A 4.8 kg battery slides into a spraying drone from the front and rests above the plastic tank. This part ties its two guide rails, its latch and the tank together. Datum: the tank's centre, y to the rear.

- Tank: M4 threads at x ±80, y −120 and 90. Moulding shrinkage can shift their spacing by 1%. They sit in two flat-topped rails, x ±64 to ±88, which carry this part 14 mm above the tank's top between them.
- Guide rails, on top: 3.1 mm holes at x ±80, y −100 and 70, and 15 mm holes round the tank's screws and washers. Their gauge must not follow the tank's.
- Latch, underneath: 3.6 mm holes at x ±15, y −118.
- Battery: 186 mm wide, from y = −150 to a firm stop at y = 110. It rides 2 mm above this part. Two grooves along its underside, 10 mm wide and 4.5 mm deep at x ±80, clear screw heads and nuts.
- A lug under the battery's front, 24 mm wide and 14 mm long, must reach the latch.
- Hard landing: 470 N downward.
- Rain and spray. One per aircraft, 1,000 a year.

One flat sheet can set every position, so I laser-cut it from 1.5 mm 5052-H32, which bends without cracking and resists corrosion.

The back stop is part of the same sheet, folded up 22 mm high and 120 mm wide. The battery's depth then depends on one bend, with no added part.

Guides and latch sit on M3 studs pressed into the tray, so the sheet sets their gauge. The tank's screws pass through 7 mm holes under thick washers. An M4 screw can shift 1.5 mm there, while 1% of the 210 mm spacing is 2.1 mm, or about 1 mm at each end.

A notch 28 mm wide and 5 mm deep in the front edge lets the lug down to the latch. Slanted slots take weight out of the floor. They end short of the guides, so the 470 N of a hard landing goes straight down through the sheet into the tank's rails.

The part in FreeCAD (millimetres):

```python
"""Battery tray. x and y run from the tank's centre, z up from the tray's underside."""

import math

import FreeCAD as App
import Part
from FreeCAD import Vector

TRAY_INSERTS = [(x, y) for x in (-80, 80) for y in (-120, 90)]
TRAY_T, TRAY_HALF, TRAY_Y, TRAY_STOP = 1.5, 96, (-140, 110), (60, 22)
GUIDE_STUDS = [(x, y) for x in (-80, 80) for y in (-100, 70)]  # the tray sets the guides' gauge
TRAY_FLOAT = 7
BATTERY_SIZE = (186, 260, 102)
BATTERY_FACE = TRAY_Y[1] - BATTERY_SIZE[1]
LATCH_STUDS = [(-15, -118), (15, -118)]
PACK_LUG = (12, 14)
UP = Vector(0, 0, 1)
DOWN = Vector(0, 0, -1)


def block(x0, x1, y0, y1, z0, z1, r=0):
    """A box between the given limits, with upright edges of radius r."""
    box = Part.makeBox(x1 - x0, y1 - y0, z1 - z0, Vector(x0, y0, z0))
    if r:
        box = box.makeFillet(r, [e for e in box.Edges if e.BoundBox.ZLength > 0.1])
    return box


def slot(length, width, z0, z1):
    """A round-ended slot along x, centred on the z axis."""
    r = width / 2
    c = length / 2 - r
    wire = Part.Wire([
        Part.LineSegment(Vector(-c, -r, z0), Vector(c, -r, z0)).toShape(),
        Part.Arc(Vector(c, -r, z0), Vector(c + r, 0, z0), Vector(c, r, z0)).toShape(),
        Part.LineSegment(Vector(c, r, z0), Vector(-c, r, z0)).toShape(),
        Part.Arc(Vector(-c, r, z0), Vector(-c - r, 0, z0), Vector(-c, -r, z0)).toShape(),
    ])
    return Part.Face(wire).extrude(Vector(0, 0, z1 - z0))


def tray_floor(end):
    """The slotted floor of the tray, with the back stop laid flat as far as end."""
    front, back = TRAY_Y[0], TRAY_Y[1] - 4
    floor = block(-TRAY_HALF, TRAY_HALF, front, back, 0, TRAY_T, 4)
    floor = floor.fuse(block(-TRAY_STOP[0], TRAY_STOP[0], back, end, 0, TRAY_T))
    low, high = -1, TRAY_T + 1
    cuts = [block(-PACK_LUG[0] - 2, PACK_LUG[0] + 2, front - 5, BATTERY_FACE + PACK_LUG[1] + 1, low, high, 2)]
    for x, y in TRAY_INSERTS:
        cuts.append(Part.makeCylinder(TRAY_FLOAT / 2, high - low, Vector(x, y, low)))
    for side in (1, -1):
        slanted = slot(56, 11, low, high).rotated(Vector(0, 0, 0), UP, side * 30)
        for y in range(-89, 81, 21):
            cuts.append(slanted.translated(Vector(side * 41, y, 0)))
    return floor.cut(cuts)


def back_stop(t, y):
    """The upright back stop and the bend that joins it to the floor."""
    x = -TRAY_STOP[0]
    top = TRAY_STOP[1]
    s = math.sqrt(0.5)
    cy, cz = y - t, 2 * t  # centre of the bend
    wire = Part.Wire([
        Part.Arc(Vector(x, cy, 0), Vector(x, cy + 2 * t * s, cz - 2 * t * s), Vector(x, y + t, cz)).toShape(),
        Part.LineSegment(Vector(x, y + t, cz), Vector(x, y + t, top)).toShape(),
        Part.LineSegment(Vector(x, y + t, top), Vector(x, y, top)).toShape(),
        Part.LineSegment(Vector(x, y, top), Vector(x, y, cz)).toShape(),
        Part.Arc(Vector(x, y, cz), Vector(x, cy + t * s, cz - t * s), Vector(x, cy, t)).toShape(),
        Part.LineSegment(Vector(x, cy, t), Vector(x, cy, 0)).toShape(),
    ])
    return Part.Face(wire).extrude(Vector(2 * TRAY_STOP[0], 0, 0))


TRAY_HOLES = [Part.makeCylinder(3 / 2, TRAY_T + 1, Vector(*at, TRAY_T), DOWN) for at in LATCH_STUDS + GUIDE_STUDS]

t, y = TRAY_T, TRAY_Y[1]
part = back_stop(t, y).fuse(tray_floor(y - t))
part = part.cut(TRAY_HOLES)

result = part.removeSplitter()
Part.show(result)
```
